A flat mica heater, 76 × 296 mm, is pressed to a vacuum chamber's wall through a backing plate, which must spread the load over two heated zones centred 80 mm each way from the heater's middle, although the wall may kink slightly at a weld seam across that middle. Four bars, 72 mm long and 20 mm wide, lie across the plate 57 and 103 mm each way from the middle, each pushed down with 290 N by an M5 stud on the long midline, where two 3 mm rivets at 80 mm each way also hold the heater together. A ceramic terminal carrier, 137 mm from the middle, reaches through the plate with a 41 × 14 mm foot, is riveted 28 mm to each side of the midline, and passes on 1.2 N m when its nuts are tightened; stiffening hoops leave 85 mm of width, the windings reach 450 °C, and 4,800 are needed a year.

The plate should be stiff along each heated zone and limp between them. I fold it from 0.6 mm stainless 304, which stands the heat, with a 6 mm flange along each edge. The flanges make it some 50 times as stiff as the flat sheet. Over the middle 50 mm they are cut away, so there the plate bends to follow a kink at the seam, and both zones lie flat.

The flanges stand 74.8 mm apart inside, and the 72 mm bars fit between them. They also run past the terminal carrier. Tightening a nut there loads its two rivets with 21 N each (1.2 N m / 0.056 m).

The opening for the carrier's foot is 42 × 15 mm, 0.5 mm larger all round, because fired ceramic varies in size. The stud holes are 6.6 mm, to allow for scatter of the welded studs.

The blank is laser-cut and deburred by hand before folding, since a sharp edge would cut the mica.

CAD program (OpenSCAD, mm):

```openscad
// Clamp plate. The heater's back. Flanges keep it straight along each zone and under the bridge; between the zones it bends to the chamber's seam.

$fn = 96;
eps = 0.01;

SIDES = [-1, 1];
CLEAR_M6 = 6.6;  // clearance hole
RIB_W = 35;
HOOP_PITCH = 120;
WELD_LAND = 4.5;  // beside each hoop: for a fillet of 1.5, its land of 1.5, and the scatter of hoops and studs in their jig
HEATER_W = HOOP_PITCH - RIB_W - 2 * WELD_LAND;
HEATER_L = 296;
CLAMP_PLATE_T = 0.6;
CLAMP_FLANGE = 6;
CLAMP_WAIST = 50;
BAR_L = HEATER_W - 4;
ZONE_Y = [for (s = SIDES) s * 80];  // centres of the heated zones, from the heater's middle
POST_Y = -137;
BRIDGE_RIVET_X = 28;
BRIDGE_RIVETS = [for (s = SIDES) [s * BRIDGE_RIVET_X, POST_Y]];
BRIDGE_FOOT = [41, 14, 4];  // length, width, corner radius
BRIDGE_PLAY = 0.5;
HEATER_STUD_PITCH = 46;
HEATER_STUDS = [for (y = ZONE_Y, s = SIDES) [0, y + s * HEATER_STUD_PITCH / 2]];
RIVET_HOLE = 3.2;
HEATER_RIVETS = [for (y = ZONE_Y) [0, y]];

half = HEATER_W / 2;
t = CLAMP_PLATE_T;

module rounded(width, height, radius) {
    offset(r = radius)
        square([width - 2 * radius, height - 2 * radius], center = true);
}

// A section with a flat top and rounded lower corners.
module trough(half, bottom, top, radius) {
    hull() {
        for (s = SIDES)
            translate([s * (half - radius), bottom + radius])
                circle(r = radius);
        translate([-half, top - 1])
            square([2 * half, 1]);
    }
}

// The sheet's section, bent to an inside radius of one thickness.
module folded() {
    difference() {
        trough(half, 0, CLAMP_FLANGE, 2 * t);
        trough(half - t, t, CLAMP_FLANGE + eps, t);
    }
}

module holes(points, d) {
    for (p = points)
        translate([p[0], p[1], -eps])
            cylinder(d = d, h = t + 2 * eps);
}

difference() {
    rotate([90, 0, 0])
        linear_extrude(height = HEATER_L, center = true)
            folded();

    // waist, without flanges
    for (s = SIDES)
        translate([s > 0 ? BAR_L / 2 : -half - eps, -CLAMP_WAIST / 2, -eps])
            cube([half - BAR_L / 2 + eps, CLAMP_WAIST, CLAMP_FLANGE + 2 * eps]);

    // bridge foot
    translate([0, POST_Y, -eps])
        linear_extrude(height = t + 2 * eps)
            rounded(BRIDGE_FOOT[0] + 2 * BRIDGE_PLAY, BRIDGE_FOOT[1] + 2 * BRIDGE_PLAY, BRIDGE_FOOT[2]);

    holes(HEATER_STUDS, CLEAR_M6);
    holes(concat(HEATER_RIVETS, BRIDGE_RIVETS), RIVET_HOLE);
}
```
